Small rollers carry a 525 g walking toy over table tops and hard floors, and need a tread that grips while a ratchet holds them still. The roller's seat is a plain acetal cylinder 12 mm across and 7 wide, with its axle 8 mm above the floor. The well's walls stand 8.6 mm from the axle in front and behind, and a pawl runs 0.6 mm beside the seat's edge. A child's push can put 25 N on one roller. The tread must stay on without glue and go on by hand, either way round; 240,000 a year.

TPE grips smooth surfaces and is injection moulded like any other plastic, with no curing, which matters at 240,000 a year.

The outside is moulded 16 mm across and grows to about 16.4 when stretched on the seat. That lifts the axle by 0.2 mm and leaves about 0.4 mm in the well. The bore is 11.4 mm on a 12 mm seat. This stretch of 5% holds the tyre without glue, yet it can still be pushed on by hand.

It is exactly as wide as the seat, 7 mm, so it does not reach toward the pawl. Thirty grooves 0.4 mm deep run across the tread at 1.7 mm spacing and give edges that bite on dust. About 1.9 mm of rubber stays under them.

Both faces are alike, so it cannot be fitted wrongly. The grooves run straight through, and the whole ring lies in one mould half.

The model, in CadQuery:

```python
"""Tyre."""

import cadquery as cq

TYRE_R = 8
TYRE_WIDE, TYRE_BORE, TYRE_STRETCH, TYRE_RIBS = 7, 12, 0.6, 30

grooves = (
    cq.Workplane("XY")
    .workplane(offset=-TYRE_WIDE / 2)
    .polarArray(TYRE_R + 0.05, 180 / TYRE_RIBS, 360, TYRE_RIBS)
    .circle(0.45)
    .extrude(TYRE_WIDE)
)

tyre = (
    cq.Workplane("XY")
    .workplane(offset=-TYRE_WIDE / 2)
    .circle(TYRE_R)
    .circle((TYRE_BORE - TYRE_STRETCH) / 2)
    .extrude(TYRE_WIDE)
    .cut(grooves)
)

result = tyre
```
